A spring balancer hangs from a pin at a robot's elbow, and this piece joins the pin's bearing to the balancer's round end. All sizes start from the bearing's centre. The self-aligning bearing is 62 mm outside and 25 mm wide and must be held both ways along its axis. The balancer's flat end, 194 mm across, lies 62 mm away; two M12 screws come through it, 30 mm to each side of the middle, and reach 21 mm beyond it. On the open side a cap of 68 mm diameter covers the bearing from 20.5 mm outward. The springs pull with up to 8.5 kN, thousands of times a day, while the balancer swings slowly. 600 a year are required.

The pull has to spread from one bearing to two screws 60 mm apart, so the lug is a ring that widens into a foot. It is milled from 40 mm S355 flat bar to 37 mm thick and tapped in its foot.

The ring is 92 mm across, which leaves 15 mm beside the bearing. There 8.5 kN gives about 7 MPa on average, far below what repeated load allows. The bearing rests on a 6 mm shoulder and is kept by a circlip in a 65 mm groove. At half its thickness, 18.5 mm, the lug stays 2 mm clear of the cap.

The foot is 132 mm wide and lies flat on the balancer's end. Its M12 threads are 25 mm deep, for 21 mm of screw, and the drilled holes end about 9 mm from the bearing's seat.

CAD program (build123d, mm):

```python
"""Balancer lug."""

import cmath
import math
from collections import namedtuple
from build123d import *

Eye = namedtuple("Eye", "x y r")  # a circle that an outline wraps round
Drilled = namedtuple("Drilled", "at d depth pitch counterbore countersink reamed", defaults=(0, None, 0, False))
Seat = namedtuple("Seat", "at d depth fit", defaults=(False,))  # a bore below the plane "at"; fit: finished to IT7
Bearing = namedtuple("Bearing", "bore outside width")
PITCH = {3: 0.5, 4: 0.7, 5: 0.8, 6: 1, 8: 1.25, 10: 1.5, 12: 1.75, 16: 2, 20: 2.5}
P7 = 0.04
ROD_BEARING = Bearing(30, 62, 25)  # BS2-2206-2RS


def corners(points, inset=0.0):
    """The corners of an outline that runs anticlockwise, each as (start, middle, end, signed radius). A point is (x, y, fillet) or an Eye."""
    sides, found = [], []
    for a, b in zip(points, [*points[1:], points[0]]):
        ra, rb = (p.r if isinstance(p, Eye) else 0 for p in (a, b))
        span = complex(b[0] - a[0], b[1] - a[1])
        way = span / abs(span) * cmath.exp(1j * math.asin((ra - rb) / abs(span)))
        sides.append((complex(a[0], a[1]) - 1j * way * (ra - inset), way))
    for k, point in enumerate(points):
        (p, before), (q, after) = sides[k - 1], sides[k]
        turn = cmath.phase(after / before)
        if isinstance(point, Eye):
            centre, radius, turn = complex(point.x, point.y), point.r - inset, turn % math.tau
        else:
            sign, given = math.copysign(1, turn), point[2] if len(point) > 2 else 0
            radius = sign * max(given - sign * inset, min(given, 4)) if given else 0
            apex = p + before * ((q - p) / after).imag / (before / after).imag
            centre = apex - before * radius * math.tan(turn / 2) + 1j * before * radius
        spots = [centre - 1j * before * radius * cmath.exp(1j * turn * share) for share in (0, 0.5, 1)]
        found.append((*((s.real, s.imag) for s in spots), radius))
    return found


def outline(points, inset=0.0):
    """The sketch inside such an outline."""
    found, edges = corners(points, inset), []
    for (start, middle, end, radius), following in zip(found, [*found[1:], found[0]]):
        if radius:
            edges.append(Edge.make_three_point_arc(start, middle, end))
        edges.append(Edge.make_line(end, following[0]))
    return Face(Wire(edges))


def chamfered(profile):
    """The points (r, z) of a turned profile, with its chamfers."""
    plain, found = [complex(p[0] / 2, p[1]) for p in profile], []
    for k, (point, here) in enumerate(zip(profile, plain)):
        neighbours = (plain[k - 1], plain[(k + 1) % len(plain)])
        found += [here + (n - here) / abs(n - here) * point[2] for n in neighbours] if len(point) > 2 else [here]
    return [(p.real, p.imag) for p in found]


def half_section(profile):
    return Face(Wire.make_polygon([(r, 0, z) for r, z in chamfered(profile)]))


def spun(profile):
    return Solid.revolve(half_section(profile), 360, Axis.Z)


def ring(inside, outside, low, high):
    return spun([(inside, low), (outside, low), (outside, high), (inside, high)])


def facing(origin, z_dir, x_dir):
    return Plane(origin, x_dir=x_dir, z_dir=z_dir).location


def tapped(places, d, depth, pitch=None):
    return [Drilled(at, d, depth, pitch or PITCH[d]) for at in places]


def drill(holes):
    """Cuts drilled, counterbored, countersunk and tapped holes. A tap drill goes three pitches past the thread."""
    tools = []
    for hole in holes:
        core, floor = hole.d - hole.pitch, -hole.depth - 3 * hole.pitch
        mouth = [(hole.d, 0)]
        if hole.counterbore:
            mouth = [(hole.counterbore[0], 0), (hole.counterbore[0], -hole.counterbore[1]), (hole.d, -hole.counterbore[1])]
        if hole.countersink:
            mouth = [(hole.countersink, 0), (hole.d, (hole.d - hole.countersink) / 2)]
        step = [(hole.d, -hole.depth), (core, -hole.depth)] if hole.pitch else []
        tools.append(hole.at * spun([(0, 0), *mouth, *step, (core, floor), (0, floor - 0.3 * core)]))
    if tools:
        add(tools, mode=Mode.SUBTRACT)


def bore(seats):
    """Cuts bores; those that fit get a lead-in."""
    for seat in seats:
        mouth = [(seat.d + 1.6, 0), (seat.d, -0.8)] if seat.fit else [(seat.d, 0)]
        add(seat.at * spun([(0, 0), *mouth, (seat.d, -seat.depth), (0, -seat.depth)]), mode=Mode.SUBTRACT)


RodSize = namedtuple("RodSize", "bearing eye thickness neck tube_width tube_thickness wall circlip groove bevel")
LEVELLING = RodSize(ROD_BEARING, 92, 37, 76, 50, 30, 3, 2, 65, 0)  # circlip groove to DIN 472; neck, tube, wall and bevel are for welded rods and unused here
BALANCER_TOP = 62  # from the elbow's axis
LUG_SCREWS = (-30, 30)


def eye_seats(rod):
    top = Pos(0, 0, rod.thickness / 2)
    return [Seat(top, rod.bearing.outside - 8, rod.thickness), Seat(top, rod.bearing.outside - P7, (rod.thickness + rod.bearing.width) / 2, True)]


def eye_groove(rod):
    return rod.bearing.outside - 2, rod.groove, rod.bearing.width / 2, rod.bearing.width / 2 + rod.circlip + 0.15


LUG_OUTLINE = [Eye(0, 0, LEVELLING.eye / 2), (BALANCER_TOP, -66, 2), (BALANCER_TOP, 66, 2)]
LUG_HOLES = tapped([facing((BALANCER_TOP, y, 0), (1, 0, 0), (0, 1, 0)) for y in LUG_SCREWS], 12, 25)
rod = LEVELLING
points = LUG_OUTLINE
holes = LUG_HOLES

with BuildPart() as eye:
    extrude(outline(points), rod.thickness / 2, both=True)
    bore(eye_seats(rod))
    add(ring(*eye_groove(rod)), mode=Mode.SUBTRACT)
    drill(holes)

result = eye.part
```
